A small planet gear needs an axle that stands out from one side of a carrier. There are three in each wheel drive, so 1,200 a year.

Measured from the carrier's face:
- a washer, 8 × 14 × 0.5 mm, lies against the face;
- the planet runs from 0.5 to 10.5 mm on a needle cage 8 × 11 × 10 mm, whose needles roll directly on this part;
- the planet needs about 0.2 mm of end play and must not come off;
- the carrier is 5 mm thick, with a 7 mm reamed hole;
- the input shaft's 18 mm nose turns 16.8 mm from this part's axis and ends at 11.5 mm. A 28.5 mm shoulder follows at 16.5 mm.

The gear pushes with 400 N, in both directions. Grease lubricated.

Needles rolling on the pin need a hard, ground surface, while the overhung end needs a tough core. Case-hardened 16MnCr5 gives both. The pin is turned, hardened, and ground where the needles run and where it is pressed in.

The running part is 8 mm and ends in a shoulder against the carrier. Beyond it, a tang of 7.04 mm fills the carrier's 5 mm. The heavy fit keeps the seat from gaping as the load reverses. At the shoulder, 400 N × 5.5 mm bends the 7 mm section with 65 MPa.

A head 13 mm across and 1.5 mm thick keeps the planet and its cage on. It starts at 10.7 mm, which gives the 0.2 mm of play, and passes the shaft's nose by 1.3 mm. Because the head is solid with the pin, the planet goes on before the pin is pressed in. No clip is needed.

The model, in OpenSCAD:

```openscad
// First pin. The carrier's face is z = -17.5; the brief's distances run from there toward -z, so the head is at the bottom.

$fn = 96;

HEAVY_PRESS = 0.04;  // onto an overhung pin, so that its seat doesn't gape as the load reverses
MOUTH = 0.3;  // chamfer of the pin's edges, less where a step is narrow
STAGE_1 = [-28, -18];
END_PLAY = 0.2;
CAGE_1_BORE = 8;
WASHER_1_WIDTH = 0.5;
PIN_1_HEAD = [13, 1.5];  // diameter, thickness
PIN_1_TANG = 7;
CARRIER_Z = [STAGE_1[1] + WASHER_1_WIDTH, -12.5];

head_r = PIN_1_HEAD[0] / 2;
journal_r = CAGE_1_BORE / 2;
tang_r = (PIN_1_TANG + HEAVY_PRESS) / 2;
head_top = STAGE_1[0] - END_PLAY;
head_bottom = head_top - PIN_1_HEAD[1];
step_chamfer = min(MOUTH, 0.3 * (journal_r - tang_r));

// The half section as [radius, z] corners, up the outside from the axis.
module half_section() {
    polygon([
        [0, head_bottom],
        [head_r - MOUTH, head_bottom],
        [head_r, head_bottom + MOUTH],
        [head_r, head_top - MOUTH],
        [head_r - MOUTH, head_top],
        [journal_r, head_top],
        [journal_r, CARRIER_Z[0] - step_chamfer],
        [journal_r - step_chamfer, CARRIER_Z[0]],
        [tang_r, CARRIER_Z[0]],
        [tang_r, CARRIER_Z[1] - MOUTH],
        [tang_r - MOUTH, CARRIER_Z[1]],
        [0, CARRIER_Z[1]]
    ]);
}

rotate_extrude() half_section();
```
